- The job: hold a standard servo upright, shaft up, on a flat plate. One turns a camera, another sweeps a range sensor.
- Servo: case 40.4 x 20, reaching 26.7 below its ears. Ears 54.5 long; 2.9 x 9.5 mm screws on 49.5 x 10. A grommet for the lead, 5 wide, stands 2 out of one end, near the bottom.
- Plate, from the middle of the servo's case: 2.2 mm screws come up at (-6.5, ±12.75), and reach up to 9.5 into the part. Conical pips, 3.4 wide and 1.2 high, stand at (6.5, ±12.75). The lead leaves at +x.
- Load: 0.4 N m about the shaft at stall, and up to 0.2 kg on top.
- The servo must lift out upward, with its lead attached.
- 4 a year, used indoors.

The servo hangs by its ears, so the holder is two walls on a floor with a flange on top. It is printed in PLA with the pocket up; only the flange's ends need support.

The pocket is 41 x 20.6 mm. At a height of 28.2 mm the floor is 1.3 mm thick and stays 0.2 mm clear of the case, so the ears seat first. The walls are 4.9 mm thick because the plate's screws go up into them, in pilots 11 mm deep. Conical sockets beside them fit the pips.

The flange is 60.6 mm long and 3.2 mm thick, with 7 mm radii down to the walls. At stall the four ear screws share the torque: 400 / (4 x 25.2) = 4 N each.

Both ends are open from a 3.5 mm sill up to the flange, and a notch in the flange lets the grommet pass as the servo goes in.

CAD program (FreeCAD, mm):

```python
"""Servo holder."""

import FreeCAD as App
import Part
from FreeCAD import Vector

SCREW_PILOT = 2.4
SMALL_PILOT = 1.8
PILOT_DEPTH = 10
PIP_D, PIP_H = 3.4, 1.2
FIT = 0.2  # room round a part that lies in a printed seat
LEAD_IN = 0.4
SERVO_DOWN = 26.7
EAR_PITCH_X = 49.5
EAR_PITCH_Y = 10
GROMMET_L = 2
GROMMET_W = 5
POCKET_L, POCKET_W = 41, 20.6
EAR_HOLES = [(i * EAR_PITCH_X / 2, j * EAR_PITCH_Y / 2) for i in (-1, 1) for j in (-1, 1)]
HOLDER_L, HOLDER_W, HOLDER_H, HOLDER_SILL = 43, 30.4, 28.2, 3.5
FLANGE_L, FLANGE_T, FLANGE_R, RIB_R = 60.6, 3.2, 1.5, 7
HOLDER_FLOOR = HOLDER_H - SERVO_DOWN - FIT
HOLDER_SCREWS = [(-6.5, j * 12.75) for j in (-1, 1)]
HOLDER_PIPS = [(6.5, j * 12.75) for j in (-1, 1)]


def block(length, width, height, x, z):
    """A box centred on (x, 0) that stands on height z."""
    return Part.makeBox(length, width, height, Vector(x - length / 2, -width / 2, z))


def holder_body(pilot_depth):
    """Two ribbed walls on a floor, with a flange for the servo's ears and a window at each end."""
    under = HOLDER_H - FLANGE_T
    holder = block(HOLDER_L, HOLDER_W, HOLDER_H, 0, 0)
    holder = holder.fuse(block(FLANGE_L, HOLDER_W, FLANGE_T, 0, under)).removeSplitter()

    ribs = [e for e in holder.Edges
            if abs(e.CenterOfMass.z - under) < 0.01 and abs(e.CenterOfMass.x) < HOLDER_L / 2 + 0.01]
    holder = holder.makeFillet(RIB_R, ribs)
    corners = [e for e in holder.Edges
               if abs(e.CenterOfMass.x) > FLANGE_L / 2 - 0.01 and abs(e.CenterOfMass.y) > HOLDER_W / 2 - 0.01]
    holder = holder.makeFillet(FLANGE_R, corners)
    holder = holder.makeChamfer(LEAD_IN, [e for e in holder.Edges if e.CenterOfMass.z < 0.01])

    holder = holder.cut(block(POCKET_L, POCKET_W, HOLDER_H, 0, HOLDER_FLOOR))
    rim = [e for e in holder.Edges
           if e.CenterOfMass.z > HOLDER_H - 0.01
           and abs(e.CenterOfMass.x) < POCKET_L / 2 + 0.01
           and abs(e.CenterOfMass.y) < POCKET_W / 2 + 0.01]
    holder = holder.makeChamfer(LEAD_IN, rim)

    holder = holder.cut(block(FLANGE_L, POCKET_W, under - HOLDER_SILL, 0, HOLDER_SILL))
    # lets the lead's grommet pass
    holder = holder.cut(block(2 * GROMMET_L + FIT, GROMMET_W + 2 * FIT, FLANGE_T, POCKET_L / 2, under))
    holes = [Part.makeCylinder(SCREW_PILOT / 2, FLANGE_T, Vector(x, y, under)) for x, y in EAR_HOLES]
    holes += [Part.makeCylinder(SMALL_PILOT / 2, pilot_depth, Vector(x, y, 0)) for x, y in HOLDER_SCREWS]
    return holder.cut(holes)


holder = holder_body(PILOT_DEPTH + 1)
pips = [Part.makeCone(PIP_D / 2 + FIT, PIP_D / 2 - PIP_H, PIP_H + FIT, Vector(x, y, 0)) for x, y in HOLDER_PIPS]

result = holder.cut(pips).removeSplitter()
Part.show(result)
```
